We need the main beam of a welded clamp arm. It runs straight out from the centre of a 115 mm square aluminium frame plate, and that plate's front face is the datum. A cover plate closes the beam's far end, with its back 169 mm out. A neck plate lies under the beam from 121 mm out to that end, its top 25 mm below centre. A side pad lies against one side, 25 mm from centre. After welding, two M10 threads are cut right through the pad, 65 and 90 mm out and 16 mm above centre, and the tools need room to run on.

Each clamping puts 528 N along the beam, acting 251 mm to the side and 82 mm below centre. Keep the stress range at the frame-plate welds under 16 MPa for two million clampings. We make 24 a year.

The load bends the beam both ways at once: 528 N x (251 + 82) mm = 176 N m when the two are added at a corner. A square hollow section suits that, and its flat sides give the neck plate and side pad a full seat. With neighbours 25 mm from centre it is 50 mm square.

The wall follows from the weld limit. At 5 mm the section modulus is 12,300 mm³, so bending gives 14.3 MPa and the direct load 0.6 MPa. A 4 mm wall would reach 17.5 MPa.

It is 6061-T6 stock tube, sawn square to 169 mm, so the only other work is two holes in one side. They are 11 mm across, wider than the M10 tap, and go 8 mm deep: through the wall and 3 mm on. Being 16 mm above centre, they also graze the inside of the top wall.

The model, in CadQuery:

```python
"""Tube. X runs from its far end, at the cover plate, to the frame plate's front face at X = 169. Z is up."""

import math
import cadquery as cq

CLEAR = {5: 5.5, 6: 6.6, 8: 9, 10: 11}  # ISO 273, medium
JIG_POINT = 118  # steel drills in the drill jig
BLOCK_H = 50
NECK_T = 16
TUBE = 50
TUBE_X = 17
TUBE_WALL = 5
TUBE_Z = BLOCK_H / 2 + NECK_T + TUBE / 2
FLANGE_X = 186
TUBE_L = FLANGE_X - TUBE_X
BRACKET_Z = 82
BRACKET_BOLT_XS = (96, 121)


def drill(d, depth, angle):
    """A drill with its point, going in along +Y from the origin."""
    point = d / 2 / math.tan(math.radians(angle / 2))
    return (
        cq.Workplane("XY")
        .polyline([(0, 0), (d / 2, 0), (d / 2, depth), (0, depth + point)])
        .close()
        .revolve(360, (0, 0), (0, 1))
    )


tube = (
    cq.Workplane("YZ")
    .rect(TUBE, TUBE)
    .rect(TUBE - 2 * TUBE_WALL, TUBE - 2 * TUBE_WALL)
    .extrude(TUBE_L)
)

bolt_drill = drill(CLEAR[10], TUBE_WALL + 3, JIG_POINT)
for x in BRACKET_BOLT_XS:
    tube = tube.cut(bolt_drill.translate((x - TUBE_X, -TUBE / 2, BRACKET_Z - TUBE_Z)))

result = tube
```
